This part closes the front of a small servo motor, carries its front bearing and bolts it to a gearbox. Depths run from the mounting face toward the motor.

- Gearbox: flat 60 mm square, four 5.5 mm holes on a 70 mm circle, pilot 50 h7, 3 mm high.
- Oil seal, 26 x 7 mm: from -2 to 5.
- Ball bearing, 35 x 11 mm: from 6.5 to 17.5, with a 15° bevelled retaining ring, 1.3 mm thick, behind it.
- A shaft clip, 21.5 mm across in its groove and about 22.6 mm when spread over the 15 mm shaft, must pass in from the front.
- Motor body: 56 mm bore, starting at 5.5, with M3 threads at ±26.6, ±16.2. Coolant must stay out of this joint.
- Windings: stay short of 21.5 deep, and short of 20 beyond a 24 mm radius.

The bearing brings 267 N across and 130 N along; the body brings 3.6 N m. It runs at about 100 °C. We build 20,000 a year.

Seats on both sides of a thin plate, 20,000 times a year, suit a die casting in A380 that is turned afterwards where it matters. A cored channel separates the bearing hub from the spigot that enters the body. It leaves walls of about 3 mm round both and a 5.5 mm web, as thick as the plate, and six 2.4 mm ribs tie hub and spigot together. The channel's sides have 2° of draft.

The spigot is 55.97 mm across and 5 mm long. Its groove leaves 1.15 mm for an O-ring of 1.5 mm cord, a squeeze of 23%. Pockets 3.4 mm deep sink the M3 heads, which are 3 mm high, below the mounting face.

A step 1 mm thick with a 24 mm bore stops the seal and still lets the shaft clip through. The retaining ring's groove starts 0.25 mm under the bearing's corner, so the ring bears on the bearing and not on the groove's square flank.

The model, in CadQuery:

```python
"""Front flange."""

import math
import cadquery as cq

FLANGE, FLANGE_T, FLANGE_CORNER_D, FLANGE_CHAMFER = 60, 5.5, 80, 1
PILOT_D, PILOT_H, PILOT_RELIEF_W, PILOT_RELIEF_H = 50, 3, 1.5, 0.2
BOLT_CIRCLE, BOLT_HOLE = 70, 5.5
TIE_X, TIE_Y, TIE_HOLE = 26.6, 16.2, 3.4  # the M3 screws into the motor body
POCKET_W, POCKET_H = 6.4, 3.4
REGISTER_D, SPIGOT_PLAY, SPIGOT_L, SPIGOT_BORE = 56, 0.03, 5, 49.6
RING_GROOVE_D, RING_GROOVE_W, RING_GROOVE_AT = 53.7, 2, 7  # for O-ring 52 x 1.5
HUB_D, HUB_END_AT, WEB_AT, RIBS, RIB_T = 41, 20.6, 2.5, 6, 2.4
LEAD_IN = 0.5
CAST_DRAFT = 2
SEAL_D, SEAL_AT = 26, -2
SEAL_W, SEAL_STOP_D, SEAL_STOP_W = 7, 24, 1
FRONT_D = 35
FRONT_W = 11
FRONT_AT = 6.5
SHIELD_RELIEF_D = 30
BORE_CLIP_T = 1.3
BORE_GROOVE_D = 37.8
BEVEL_D = 34.1
CLIP_BEVEL = 15
GROOVE_UNDER = 0.25  # its groove starts under the bearing's corner, so that the circlip bears on the bearing and not on the groove's square flank
FRONT_END_AT = FRONT_AT + FRONT_W
BOLT_XY = BOLT_CIRCLE / 2 * math.cos(math.radians(45))
QUADRANTS = [(1, 1), (-1, 1), (-1, -1), (1, -1)]
TIES = [(i * TIE_X, j * TIE_Y) for i, j in QUADRANTS]
BOLTS = [(i * BOLT_XY, j * BOLT_XY) for i, j in QUADRANTS]


def slope(length, angle):
    return length * math.tan(math.radians(angle))


def level(z):
    return cq.Workplane("XY", origin=(0, 0, z))


def revolved(corners):
    """A round piece from its half section, through corners (r, z)."""
    return cq.Workplane("XZ").polyline(corners).close().revolve(360, (0, 0, 0), (0, 1, 0))


FLANGE_BORE = [(SEAL_D / 2 + LEAD_IN / 2, -PILOT_H), (SEAL_D / 2, -PILOT_H + LEAD_IN), (SEAL_D / 2, SEAL_AT + SEAL_W), (SEAL_STOP_D / 2, SEAL_AT + SEAL_W),
               (SEAL_STOP_D / 2, SEAL_AT + SEAL_W + SEAL_STOP_W), (SHIELD_RELIEF_D / 2, SEAL_AT + SEAL_W + SEAL_STOP_W), (SHIELD_RELIEF_D / 2, FRONT_AT),
               (FRONT_D / 2, FRONT_AT), (FRONT_D / 2, HUB_END_AT - LEAD_IN), (FRONT_D / 2 + LEAD_IN, HUB_END_AT)]


def bevel_height(d):
    """The thickness of the bore circlip, and the width of its groove behind the bearing, at a diameter."""
    return BORE_CLIP_T - slope((d - BEVEL_D) / 2, CLIP_BEVEL)


def flange_plate():
    """The square plate, with its four screw pockets and its chamfered front edge."""
    corner_r = FLANGE_CORNER_D / 2
    corners = cq.Workplane(obj=cq.Solid.makeCone(corner_r - slope(FLANGE_T, 1.5), corner_r, FLANGE_T))
    pockets = (
        level(POCKET_H)
        .pushPoints([(x + math.copysign(POCKET_W / 2, x), y) for x, y in TIES])
        .slot2D(2 * POCKET_W, POCKET_W)
        .extrude(-FLANGE_T, taper=-3)
    )
    return (
        level(FLANGE_T)
        .rect(FLANGE, FLANGE)
        .extrude(-FLANGE_T, taper=1.5)
        .intersect(corners)
        .cut(pockets)
        .faces("<Z")
        .edges()
        .chamfer(FLANGE_CHAMFER)
    )


def is_rib_joint(edge):
    """Whether an edge is where a rib meets the channel's floor or walls."""
    c = edge.Center()
    if math.hypot(c.x, c.y) > SPIGOT_BORE / 2 or not WEB_AT - 0.01 < c.z < RING_GROOVE_AT + 0.01:
        return False
    # on top of a rib only its short ends count, not its long sides
    return edge.Length() < (RIB_T if c.z > RING_GROOVE_AT - 0.01 else 5)


spigot_r, spigot_end = (REGISTER_D - SPIGOT_PLAY) / 2, FLANGE_T + SPIGOT_L
pilot = level(-PILOT_H).circle(PILOT_D / 2).extrude(PILOT_H + 1).faces("<Z").edges().chamfer(LEAD_IN)
spigot = level(FLANGE_T).circle(spigot_r).extrude(SPIGOT_L).faces(">Z").edges().chamfer(LEAD_IN)
flange = flange_plate().union(pilot).union(spigot)

# cored channel between spigot and bearing hub, crossed by ribs
channel = (
    revolved([(0, WEB_AT), (SPIGOT_BORE / 2 - slope(spigot_end - WEB_AT, CAST_DRAFT), WEB_AT), (SPIGOT_BORE / 2, spigot_end), (0, spigot_end)])
    .faces("<Z")
    .edges()
    .fillet(0.8)
)
root_r = HUB_D / 2 + slope(HUB_END_AT - WEB_AT, CAST_DRAFT)
hub = (
    revolved([(0, WEB_AT - 1), (root_r + 1, WEB_AT - 1), (root_r + 1, WEB_AT), (root_r, WEB_AT), (HUB_D / 2, HUB_END_AT), (0, HUB_END_AT)])
    .edges("%CIRCLE")
    .edges(cq.selectors.RadiusNthSelector(1))
    .fillet(0.8)
)
ribs = (
    level(WEB_AT - 1)
    .polarArray((HUB_D + SPIGOT_BORE) / 4, 0, 360, RIBS)
    .rect((SPIGOT_BORE - HUB_D) / 2 + 2, RIB_T)
    .extrude(RING_GROOVE_AT - WEB_AT + 1, taper=CAST_DRAFT)
)
flange = flange.cut(channel).union(hub).union(ribs)
flange = flange.edges().filter(is_rib_joint).fillet(0.6)

flange = flange.cut(revolved([(0, -PILOT_H), *FLANGE_BORE, (0, HUB_END_AT)]))
clip_groove = revolved([(0, -GROOVE_UNDER), (BORE_GROOVE_D / 2, -GROOVE_UNDER), (BORE_GROOVE_D / 2, bevel_height(BORE_GROOVE_D)),
                        (BEVEL_D / 2, BORE_CLIP_T), (0, BORE_CLIP_T)])
flange = flange.cut(clip_groove.translate((0, 0, FRONT_END_AT)))
for inner, outer, z, h in ((RING_GROOVE_D, FLANGE, RING_GROOVE_AT, RING_GROOVE_W), (PILOT_D, PILOT_D + 2 * PILOT_RELIEF_W, 0, PILOT_RELIEF_H)):
    flange = flange.cut(level(z).circle(outer / 2).circle(inner / 2).extrude(h))
for points, d in ((BOLTS, BOLT_HOLE), (TIES, TIE_HOLE)):
    flange = flange.cut(level(-PILOT_H).pushPoints(points).circle(d / 2).extrude(PILOT_H + HUB_END_AT))

result = flange
```
